- One of two crossing legs at each end of a glass-top desk; it runs from the rear of the top to the front foot at 52° to the floor.
- Datum: the crossing point of the two leg centrelines, and the outer face of the other leg, which this leg touches and is welded to.
- Top: a level plate, 75 mm along the desk by 25 mm, centred 25 mm outside that face, underside 352 mm above the crossing. It is welded on.
- Foot: a level cap, 375 mm below the crossing.
- A stretcher seats on the same datum face, 50 mm up the leg by 15 mm. Its two M6 threads are 165 and 195 mm up the leg from the crossing. Button heads, 10.5 mm across, sit on the outside.
- Loads: 330 N at the foot in use. In misuse, 1080 N on the top end, or 1050 N up at the foot, 293 mm horizontally from the crossing, without visibly bending the leg. A push along the desk puts up to 85 Nm into the stretcher joint.
- Indoors, wiped damp daily, bright finish.
- 600 a year.

The leg has to resist bending at the crossing and also sway along the desk. I use 50 x 15 mm stainless 304 tube, with the 50 mm side along the desk, where it gives 90,300 mm⁴ against sway.

That leaves the weak axis for the top's load. The worst misuse case is the one at the foot: 1050 N x 293 mm = 308 Nm. With a 3 mm wall and the 2 mm corner radii the modulus is 1,496 mm³ and the stress 206 MPa, just over the 205 MPa proof stress, but only at the skin. The whole section yields at 1,897 mm³ (plastic modulus) x 205 MPa = 389 Nm, so the leg does not visibly bend. A 2 mm wall would reach 263 MPa and yield right through at 286 Nm.

Both ends are mitre-sawn level, so plate and cap weld straight on. The upper end measures 50 x 19 mm and fits inside the plate.

Two 6.6 mm holes pass through both narrow walls. The bore is only 9 mm wide, so the 10.5 mm bolt heads span it and bear over the wide walls. The leg therefore needs no sleeves. It is polished after welding.

The part in FreeCAD (millimetres):

```python
"""Flat leg. The bolt heads span its narrow bore and bear on the wide walls, so it needs no sleeves.
The origin is on the leg's own centreline at the crossing, 25 mm outside the datum face; +x runs up the leg."""

from math import radians, sin, tan
import FreeCAD as App
import Part
from FreeCAD import Vector

HEIGHT = 750
GLASS_T = 12
PAD_H = 3
PLATE_T = 4
TUBE_W, TUBE_H, TUBE_R = 50, 15, 2
FLAT_WALL = 3  # the flat legs are bent about their weak axis
SLOPE = 52  # of the legs, to the floor
TOP_SPREAD = 550  # between rear and front plates
CAP_T = 2
GLIDE_T = 2
SIN, TAN = sin(radians(SLOPE)), tan(radians(SLOPE))
FOOT_Z = GLIDE_T + CAP_T
PLATE_Z = HEIGHT - GLASS_T - PAD_H - PLATE_T
CROSS_Z = PLATE_Z - TOP_SPREAD / 2 * TAN
LEG_UP, LEG_DOWN = (PLATE_Z - CROSS_Z) / SIN, (CROSS_Z - FOOT_Z) / SIN
REAR_AT = 180
M6_CLEAR = 6.6
BOLT_PITCH = 30
BOLTS = (-BOLT_PITCH / 2, BOLT_PITCH / 2)


def centred_box(length, w, h):
    return Part.makeBox(length, w, h, Vector(-length / 2, -w / 2, -h / 2))


def tube(w, h, length, wall):
    bore = centred_box(length, w - 2 * wall, h - 2 * wall)
    outer = centred_box(length, w, h)
    long_edges = [e for e in outer.Edges if e.BoundBox.XLength > length / 2]
    return outer.makeFillet(TUBE_R, long_edges).cut(bore)


def leg(w, h, wall):
    """Along x from the crossing, mitred so that both ends lie level."""
    mitre = h / TAN
    outline = Part.makePolygon([
        Vector(-LEG_DOWN + mitre, -w, -h),
        Vector(LEG_UP + mitre, -w, -h),
        Vector(LEG_UP - mitre, -w, h),
        Vector(-LEG_DOWN - mitre, -w, h),
        Vector(-LEG_DOWN + mitre, -w, -h),
    ])
    envelope = Part.Face(outline).extrude(Vector(0, 2 * w, 0))
    return tube(w, h, 2 * (LEG_DOWN + h), wall).common(envelope)


bolt_holes = [
    Part.makeCylinder(M6_CLEAR / 2, 2 * TUBE_W, Vector(REAR_AT + x, -TUBE_W, 0), Vector(0, 1, 0))
    for x in BOLTS
]

result = leg(TUBE_W, TUBE_H, FLAT_WALL).cut(bolt_holes)
Part.show(result)
```
